Please design the filler cap for a 40 L crop-spray tank. Operators open it at every refill, often in wet gloves, and the contents are pesticides and fertiliser.

From the neck's rim, the neck is 106 mm outside and 100 mm inside. It has a two-start thread with 8 mm lead, crests 110.4 mm across, centred 10 mm below the rim; each start covers about 86° at its root and 80° at its crest. The cap should close in a quarter turn.

It seals with a flat foam ring, 94 mm bore, 108 mm outside and 3 mm thick, to be squeezed by 1 mm. The ring must stay in the cap when it comes off. A breather valve snaps into a 12 mm hole in a 3 mm panel. The tank isn't pressurised beyond the liquid's slosh. One per machine, 20,000 a year.

Polypropylene stands up to spray chemicals and moulds cheaply. The tool's cost is in how the thread comes out, so I use two lugs of 50° each instead of a full thread. A slot in the top over each lug lets the tool form it from above, with no unscrewing core. The slots begin at the neck's outer edge, so they leave the sealing face whole.

The lugs reach in to 106.6 mm, so they overlap the neck's 110.4 mm crests by 1.9 mm a side and clear the neck by 0.3 mm. They meet the neck's thread about 25° into the quarter turn, and the 65° left at 8 mm lead can draw the cap down 1.4 mm, enough for the 1 mm squeeze.

The top is 3 mm thick for the breather. A ring 96 mm across under it grips the foam by its bore, and the lugs keep the foam from falling out. The skirt hangs 21 mm below the sealing face, with twelve ribs outside for wet gloves.

The model, in build123d:

```python
"""Tank cap. z = 0 is the face that presses the gasket on the neck."""

import math
from build123d import *

ADD = Mode.ADD
CUT = Mode.SUBTRACT
SIDES = LEFT, RIGHT = 1, -1
DRAFT = 1.5
NECK_D = 106
CAP_D = 122
CAP_H = 24
GASKET, GASKET_T, GASKET_SQUEEZE = (NECK_D - 12, NECK_D + 2), 3, 1  # the cap's lugs keep it in
THREAD_LEAD, THREAD_DEPTH, THREAD_DROP, LUG_SPAN = 8, 2.2, 10, 50  # two starts, a quarter turn
LUG_Z = GASKET_SQUEEZE - GASKET_T - THREAD_DROP - THREAD_DEPTH


def tan(degrees):
    return math.tan(math.radians(degrees))


def point(place, *spot):
    return (place * Pos(*spot)).position if spot else place.position


def way(place, *direction):
    return point(place, *direction) - place.position


def box(x0, x1, y0, y1, radius=0):
    return [(x0, y0, radius), (x1, y0, radius), (x1, y1, radius), (x0, y1, radius)]


def outline(corners, inset=0):
    """The sketch of a polygon through corners (x, y, radius), moved in by inset."""
    spots = [Vector(c[0], c[1]) for c in corners]
    hand = math.copysign(1, sum(a.cross(b).Z for a, b in zip(spots, spots[1:] + spots[:1])))
    bends = []
    for k, corner in enumerate(corners):
        before, after = (spots[k] - spots[k - 1]).normalized(), (spots[(k + 1) % len(spots)] - spots[k]).normalized()
        half = math.atan2(before.cross(after).Z * hand, before.dot(after)) / 2
        inward = Vector(0, 0, hand).cross(before + after).normalized()
        tip = spots[k] + inward * (inset / math.cos(half))
        radius = max(corner[2] - inset * math.copysign(1, half), 0.2) if len(corner) > 2 and corner[2] else 0
        back = radius * abs(math.tan(half))
        bends.append((tip - before * back, tip + inward * math.copysign(radius / math.cos(half) - radius, half), tip + after * back, radius))
    edges = []
    for bend, following in zip(bends, bends[1:] + bends[:1]):
        edges += [Edge.make_three_point_arc(*bend[:3])] if bend[3] else []
        edges.append(Edge.make_line(bend[2], following[0]))
    return Face(Wire(edges))


def stack(corners, levels, at=Location(), mode=ADD):
    """A ruled loft through one outline at levels (z, inset)."""
    return loft([at * Pos(0, 0, z) * outline(corners, inset) for z, inset in levels], ruled=True, mode=mode)


def pad(corners, z0, z1, draft=DRAFT, at=Location(), inset=0, mode=ADD):
    """An outline extruded from z0 to z1, narrowing by its draft."""
    if draft:
        return stack(corners, [(z0, inset), (z1, inset + abs(z1 - z0) * tan(draft))], at, mode)
    return extrude(at * Pos(0, 0, z0) * outline(corners, inset), z1 - z0, dir=way(at, 0, 0, 1), mode=mode)


def turn(profile, at=Location(), mode=ADD):
    """A half section (radius, z, corner radius) revolved about z."""
    return revolve(at * Rot(90, 0, 0) * outline(profile), Axis(at.position, way(at, 0, 0, 1)), mode=mode)


def posts(spots, d, z0, z1, draft=DRAFT, at=Location(), mode=ADD):
    """Round bosses, d across at z0 and narrowing toward z1."""
    return [turn([(0, z0), (d / 2, z0), (d / 2 - abs(z1 - z0) * tan(draft), z1), (0, z1)], at * Pos(x, y, 0), mode) for x, y in spots]


def holes(spots, d, z0, z1, draft=0, at=Location()):
    return posts(spots, d, z0, z1, draft, at, CUT)


CENTRE = [(0, 0)]
ACROSS = Rot(90, 0, 0)  # sketch in x, z; its z runs to -y


def thread_ribs(root, crest, z, span):
    """One length of each start of the filler's thread, span degrees long, with its middle on the y axis at height z."""
    rise = THREAD_LEAD * span / 360
    section = ACROSS * outline([(root, -1.65), (crest, -0.8), (crest, 0.8), (root, 1.65)])
    rib = sweep(section, Edge.make_helix(THREAD_LEAD, rise, root), is_frenet=True, mode=Mode.PRIVATE)
    return [Rot(0, 0, side * 90 - span / 2) * Pos(0, 0, z - rise / 2) * rib for side in SIDES]


def sectors(profile, middle, span, mode=ADD):
    """A half section revolved about z through span degrees, at middle and opposite."""
    return [revolve(Rot(0, 0, middle + turned - span / 2) * ACROSS * outline(profile), Axis.Z, span, mode=mode) for turned in (0, 180)]


def lug_windows(mode=CUT):
    """The mould forms the cap's lugs through these."""
    r = NECK_D / 2
    return sectors([(r + 0.3, LUG_Z), (r + 2.6, LUG_Z), (r + 2.8, 4), (r - 0.2, 4)], 90, LUG_SPAN, mode)


r, rim = NECK_D / 2 + THREAD_DEPTH + 0.3, GASKET[0] / 2 + 1
with BuildPart() as cap:
    turn([(0, 0), (rim - 1.8, 0), (rim - 1.7, -3), (rim, -3), (rim, 0), (r - 0.1, 0), (r + 0.1, 3 - CAP_H), (r + 3.2, 3 - CAP_H), (r + 2.8, 3, 2), (0, 3)])
    for step in range(12):
        pad(box(r + 2, CAP_D / 2 + 1, -1.6, 1.6, 1), 3 - CAP_H, 1, at=Rot(0, 0, 30 * step))
    lug_windows()
    add(thread_ribs(r + 0.5, r - THREAD_DEPTH, LUG_Z, LUG_SPAN))
    holes(CENTRE, 12, -1, 4)

result = cap.part
```
